A coil spring, 28 mm across, presses a robot's drive wheel to the floor and pushes up through a 30 mm hole in a 6 mm aluminium plate. This part closes the hole from above, with the spring's end level with the plate's top, and bears 179 N at rest and 247 N with the wheel fully raised. Before the cover is fitted, with the wheel hanging, the free spring stands 14 mm proud of the plate. Two M5 x 25 button head screws hold the cover. The plate has M5 threads 22 mm to either side of the hole's centre; 1,200 are needed a year, for dry indoor use.

The part is a short beam over a hole, loaded in the middle and held 44 mm apart. Laser-cut mild steel, 3 mm thick and 32 mm wide, is ample: 247 x 44 / 4 / (32 x 3² / 6) = 57 MPa.

The width covers the 30 mm hole with 1 mm to spare on each side. The length of 62 mm leaves 9 mm from each screw's centre to the end, and the corners are rounded to 6 mm. Two 5.5 mm holes let the screws pass freely, so long screws can catch while the spring still stands proud and then draw the cover down evenly. With the wheel hanging, the screws reach 25 - 3 = 22 mm below the cover, 8 mm more than the spring stands proud. No press is needed to fit the spring. The part is tumbled and zinc plated.

The model, in CadQuery:

```python
"""Spring cover. Its screws are long enough to catch with the spring free, and draw it down."""

import cadquery as cq

CLEAR = {3: 3.4, 4: 4.5, 5: 5.5, 6: 6.6, 8: 9}  # clearance holes by screw size
SPRING_COVER = (32, 62, 6)
SPRING_COVER_T = 3
SPRING_SCREW_Y = 22

width, length, corner_radius = SPRING_COVER

result = (
    cq.Workplane("XY")
    .box(width, length, SPRING_COVER_T, centered=(True, True, False))
    .edges("|Z")
    .fillet(corner_radius)
    .faces(">Z")
    .workplane(origin=(0, 0, SPRING_COVER_T))
    .pushPoints([(0, SPRING_SCREW_Y), (0, -SPRING_SCREW_Y)])
    .hole(CLEAR[5])
)
```
